Design the core of a floor robot's drive wheel, which carries a soft tyre, 65 mm across and 18 mm wide, with at least 4 mm of elastomer moulded directly round it. From the wheel's inner side face, a fixed bearing boss 12.4 mm across reaches 7.5 mm in along the axis; beyond it the turning axle ends in a 5.6 mm square from 7.7 to 13.5 mm, with a pilot hole in its end for a 2.9 mm tapping screw whose head is 5.5 mm across and 2.4 mm high. It carries 84 N when someone leans on the robot and 0.65 N m when the wheel jams, among grit and hair; 200,000 are made a year.

The fixed boss has to reach inside, so the hub is a cup open towards the robot. It is 55 mm across, which leaves 5 mm for the tyre, with a 3 mm wall and a 3 mm disc at the outside.

Acetal is tough, and stiff enough for the square drive. It hardly bonds to a soft tyre, so ten ribs, 0.9 mm high, carry the torque: 0.65/0.028/10 = 2.3 N each. They stop 3 mm short of both faces, so the tyre closes over their ends and is held both ways. Ribs that ran out open at the inner face would hold it only against creeping towards the robot, and leave nothing but the tyre's shrinkage to keep it from working off the outer side. The mould parts round the rim where the ribs start, 3 mm from the inner face, and the rim narrows from there towards both faces, so that it leaves both halves freely.

The inner boss is 11 mm across and starts 0.3 mm beyond the fixed one. Its socket is 5.72 mm square. The screw clamps 1.8 mm of hub against the axle's end, and its head lies sunk in a pocket. Six ribs tie boss, disc and rim together, and 1.5 mm radii ease the roots of boss and rim.

CAD program (build123d, mm):

```python
"""Wheel hub."""

import math
from build123d import *

DRAFT = 0.6
SMALL_CORNER = 0.8
CLEAR = 3.2
SQUARE = 5.6
WHEEL_Y = 122
WHEEL_W = 18
HUB_D = 55
HUB_WALL = 3
ARM_Y = 96.5


def tan(angle):
    return math.tan(math.radians(angle))


def polar(r, angle, centre=(0, 0)):
    return centre[0] + r * math.cos(math.radians(angle)), centre[1] + r * math.sin(math.radians(angle))


def outline(points, r=0):
    """A closed sketch through points; an entry of four numbers is an arc through the first two to the last two."""
    edges, here = [], tuple(points[0])
    for step in [*points[1:], points[0]]:
        there = tuple(step[-2:])
        if math.dist(here, there) > 1e-6:
            edges.append(Edge.make_three_point_arc(here, step[:2], there) if len(step) == 4 else Edge.make_line(here, there))
        here = there
    face = Face(Wire(edges))
    face = face if face.normal_at().Z > 0 else Face(Wire(edges).mirror(Plane.XY))
    return face.fillet_2d(r, face.vertices()) if r else face


def rect(x0, x1, y0, y1, r=0):
    return outline([(x0, y0), (x1, y0), (x1, y1), (x0, y1)], r)


def centred(x, y, length, width, r=0):
    return rect(x - length / 2, x + length / 2, y - width / 2, y + width / 2, r)


def prism(sketch, z0, z1, angle=0, plane=Plane.XY):
    """The sketch, true at z0, extruded to z1; it narrows on the way by the draft angle."""
    solid = Solid.extrude(Pos(0, 0, z0) * sketch, (0, 0, z1 - z0))
    if angle:
        sides = [face for face in solid.faces() if abs(face.normal_at().Z) < 0.01]
        solid = solid.draft(sides, Plane((0, 0, z0), z_dir=(0, 0, z1 - z0)), angle)
    return plane.location * solid


def drafted(sketch, z0, z1, plane=Plane.XY):
    return prism(sketch, z0, z1, DRAFT, plane)


def pin(x, y, d, z0, z1, angle=DRAFT, plane=Plane.XY):
    """A round pin or hole, d across at z0, that narrows toward z1."""
    base, length = Plane((x, y, z0), x_dir=(1, 0, 0), z_dir=(0, 0, z1 - z0)), abs(z1 - z0)
    return plane.location * (Solid.make_cone(d / 2, d / 2 - length * tan(angle), length, base) if angle else Solid.make_cylinder(d / 2, length, base))


def holes(points, d, z0, z1, plane=Plane.XY):
    return [pin(x, y, d, z0, z1, 0, plane) for x, y in points]


def turned(profile, a0=0, a1=360, at=(0, 0)):
    """A profile of (radius, z), revolved about an upright axis."""
    return Pos(*at) * Rot(0, 0, a0) * Solid.revolve(Plane.XZ.location * outline(profile), a1 - a0, Axis.Z)


def around(shape, angles):
    return [Rot(0, 0, angle) * shape for angle in angles]


def solids_of(shapes):
    return [solid for shape in shapes for item in (shape if isinstance(shape, list) else [shape]) for solid in item.solids()]


def join(*shapes):
    add(solids_of(shapes))


def cut(*shapes):
    add(solids_of(shapes), mode=Mode.SUBTRACT)


def level(shape, z):
    """The edges that lie flat at this height."""
    return [edge for edge in shape.edges() if all(abs((edge @ t).Z - z) < 0.001 for t in (0, 0.5, 1))]


def rounded(pocket, z, r=SMALL_CORNER):
    """A pocket with a radius all round its floor at z."""
    return pocket.fillet(r, level(pocket, z))


def footed(x, y, d, top, root, r=SMALL_CORNER):
    """A drafted boss, d across at its top, with a radius at its root."""
    way = math.copysign(1, top - root)
    toe = d / 2 + (abs(top - root) - r) * tan(DRAFT) + r
    dr, dz = polar(r, 45)
    return turned([(0, top), (d / 2, top), (toe - r, root + way * r), (toe - dr, root + way * (r - dz), toe, root), (0, root)], at=(x, y))


TYRE_W0 = WHEEL_Y - WHEEL_W / 2 - ARM_Y


def square(grow=0):
    return centred(0, 0, SQUARE + 2 * grow, SQUARE + 2 * grow, 0.4)


def hub_form():
    """The hub's outside, with the ribs that key the tyre."""
    parting = 3  # the mould parts round the rim here, where the ribs start; the rim narrows both ways
    ribs = around(drafted(rect(HUB_D / 2 - 1, HUB_D / 2 + 0.9, -1.2, 1.2), parting, WHEEL_W - 3), range(0, 360, 36))
    return pin(0, 0, HUB_D, parting, WHEEL_W).fuse(pin(0, 0, HUB_D, parting, 0), *ribs)


socket, seat, web = 24.3 - TYRE_W0, 30 - TYRE_W0, WHEEL_W - HUB_WALL
with BuildPart() as hub:
    add(hub_form())
    cut(rounded(pin(0, 0, HUB_D - 2 * HUB_WALL, 0, web), web, HUB_WALL / 2))
    join(footed(0, 0, 11, socket, web, HUB_WALL / 2), around(drafted(rect(5, HUB_D / 2 - 1, -0.7, 0.7), WHEEL_W - 1, socket + 2), range(0, 360, 60)))
    cut(drafted(square(0.06), socket, seat), pin(0, 0, 7, WHEEL_W, seat + 1.8), holes([(0, 0)], CLEAR, seat, WHEEL_W))

result = hub.part
```
